- Hangs the roll joint of a camera gimbal behind and below its pan joint, and hides the cables between them.
- Datum: pan axis at the floor of the pan joint's channel, x backward, y down, z sideways; mm.
- Pan joint: channel 20.1 wide, 8 deep, 40 long; M2.5 threads at x = ±8.5, z = ±6. Cables leave a 7 hole in its centre.
- The arm must shift 4 either way along x, for balance.
- Roll joint: body 40 across, axis along x at y = 90. Its lug, 20 wide, spans x = 87 to 97 and starts at y = 58; M2.5 threads in the front face at y = 64, z = ±6.5. Cables enter the lug from above at x = 92.
- Five leads of about 1 mm, with plugs fitted, must go in and come out for repair.
- Load: under 0.84 kg, centred below the pan axis.
- Outdoor use; 60 a year.

The load is small: 8.2 N at 85 mm from the foot is 0.7 N·m, about 20 MPa where the foot is thinnest, 3.25 × 20 mm. Stiffness and cables set the section.

The arm runs 8 mm thick and 20 wide along the channel, then slants down to the joint instead of turning two square corners. That path is shorter and stiffer. Its end reaches over the lug, with a 4 mm foot against the lug's front face for the two screws.

Milled from 6061 plate, the whole side view is one contour. From the same side a cable way is cut, 4 mm wide and 13.5 deep, so leads with their plugs on can be laid in along the slant rather than threaded through it. A step 5 mm wide and 2 deep along its mouth takes a pressed-in strip.

Four slots give the 4 mm of travel each way. A groove in the face against the pan joint leads the cables out from the shaft in every position. It meets the cable way in an opening 7 mm long and 6 wide, and there each plug must still be threaded through.

The part in build123d (millimetres):

```python
"""Pan arm."""

import math
from build123d import *

CORNERS = [(-1, -1), (1, -1), (1, 1), (-1, 1)]  # signs of x and z for the four screws in the channel
M25_CLEAR = 2.9
PAN_Y, PAN_Z = -7, 180  # places in the aircraft, y backward and z up, of the seam between each joint's housing and its bell, the turning half with the channel
ROLL_Y, ROLL_Z = 67, 81
JOINT_D = 40
LUG_Z, LUG_R, LUG_SCREWS = (-23, -13), 32, [(-6.5, 26), (6.5, 26)]
BELL_WEB = (1.8, 9)
BAR_W = 20
BAR_T = 8
BAR_SCREWS, BAR_TRIM = [(8.5 * x, 6 * y) for x, y in CORNERS], 4  # each arm slides so far either way, to balance another lens
WAY_W, WAY_FROM, WAY_DEPTH, ARM_GROOVE, GROOVE_W, GROOVE_DEPTH = 4, 17, 13.5, 21, 6, 4.5  # cable ways in the arms
LID_W = 5
LID_T = 2
FOOT_T, NOTCH_RELIEF = 4, 4.5
PAN_ARM = dict(tail=-19, knee=49, drop=54, seam=ROLL_Y - PAN_Y, axis=PAN_Z - BELL_WEB[1] - ROLL_Z)
UP = (Align.CENTER, Align.CENTER, Align.MIN)
CUT = Mode.SUBTRACT


def post(d, z0, z1, spots=((0, 0),), mode=Mode.ADD):
    with Locations(*[(x, y, min(z0, z1)) for x, y in spots]):
        Cylinder(d / 2, abs(z1 - z0), align=UP, mode=mode)


def bore(d, z0, z1, spots=((0, 0),)):
    post(d, z0, z1, spots, CUT)


def peg(d, starts, way, length, mode=Mode.ADD):
    with Locations(*[Plane(origin=s, z_dir=way).location for s in starts]):
        Cylinder(d / 2, length, align=UP, mode=mode)


def outline(points, plane=Plane.XY):
    """A face through points (x, y), or (x, y, radius) where the corner is rounded."""
    with BuildSketch(plane) as sketch:
        corners = [p[:2] for p in points]
        turn = sum(a[0] * b[1] - a[1] * b[0] for a, b in zip(corners, corners[1:] + corners[:1]))
        Polygon(*(corners if turn > 0 else corners[::-1]), align=None)
        for x, y, *r in points:
            if r and r[0]:
                fillet(sketch.vertices().sort_by_distance((x, y, 0))[0], r[0])
    return sketch.sketch


def level(z):
    return Plane.XY.offset(z)


def arm_outline(tail, knee, drop, seam, axis):
    """A gimbal arm from its side: x along the bell's channel from the joint's axis, y away from the bell."""
    back, lug, foot = seam - LUG_Z[0], seam - LUG_Z[1], seam - LUG_Z[1] - FOOT_T
    notch, toe = axis - LUG_R - 0.2, axis - JOINT_D / 2 - 0.5
    return outline([(tail, 0), (knee, 0, 5), (back, drop, 4), (back, notch), (lug, notch), (lug, toe), (foot, toe), (foot, drop + 1, 6), (knee - 5, BAR_T, 6), (tail, BAR_T)])


def arm_relief(tail, knee, drop, seam, axis):
    return (seam - LUG_Z[1] + 1.5, axis - LUG_R + 1.3)


def arm_way(tail, knee, drop, seam, axis):
    """The middle of the cable way through a gimbal arm."""
    lug = seam - sum(LUG_Z) / 2
    return [(WAY_FROM, BAR_T / 2), (knee - 2.5, BAR_T / 2), (lug - 1.5, drop - 2), (lug, drop + 2), (lug, axis - LUG_R + 3)]


def way_strip(points, width, z):
    with BuildSketch(level(z)) as strip:
        for a, b in zip(points, points[1:]):
            SlotCenterPoint(((a[0] + b[0]) / 2, (a[1] + b[1]) / 2), b, width)
    return strip.sketch


def lid_plan(arm, width, z):
    """The step for the strip. In mid travel it begins clear of the channel's side; with the arm fully forward, that side covers its first 2.8 mm."""
    _, *way, (x, y) = arm_way(**arm)
    way = [(ARM_GROOVE, BAR_T / 2), *way]
    return way_strip([*way, (x, y - 6.5)], width, z) if y - 6.5 > way[-1][1] + 1 else way_strip(way[:-1], width, z)


def bar_seat(groove_to):
    """Where an arm lies in a bell: four slots for its screws, and a groove that takes the harness from the shaft."""
    with BuildSketch(Plane.XZ) as slots, Locations(*BAR_SCREWS):
        SlotCenterToCenter(2 * BAR_TRIM, M25_CLEAR)
    extrude(slots.sketch, BAR_T, dir=(0, 1, 0), mode=CUT)
    start = math.copysign(BAR_TRIM, -groove_to)
    with BuildSketch(Plane.XZ) as groove:
        SlotCenterPoint(((start + groove_to) / 2, 0), (groove_to, 0), GROOVE_W)
    extrude(groove.sketch, GROOVE_DEPTH, dir=(0, 1, 0), mode=CUT)


arm = PAN_ARM

foot = arm["seam"] - LUG_Z[1] - FOOT_T
with BuildPart() as part:
    extrude(arm_outline(**arm), BAR_W / 2, both=True)
    extrude(way_strip(arm_way(**arm), WAY_W, BAR_W / 2), WAY_DEPTH, dir=(0, 0, -1), mode=CUT)
    extrude(lid_plan(arm, LID_W, BAR_W / 2), LID_T, dir=(0, 0, -1), mode=CUT)
    bore(NOTCH_RELIEF, -BAR_W, BAR_W, [arm_relief(**arm)])  # clears the lug's edge
    bar_seat(ARM_GROOVE)
    peg(M25_CLEAR, [(foot, arm["axis"] - y, z) for z, y in LUG_SCREWS], (1, 0, 0), FOOT_T, CUT)

result = part.part
```
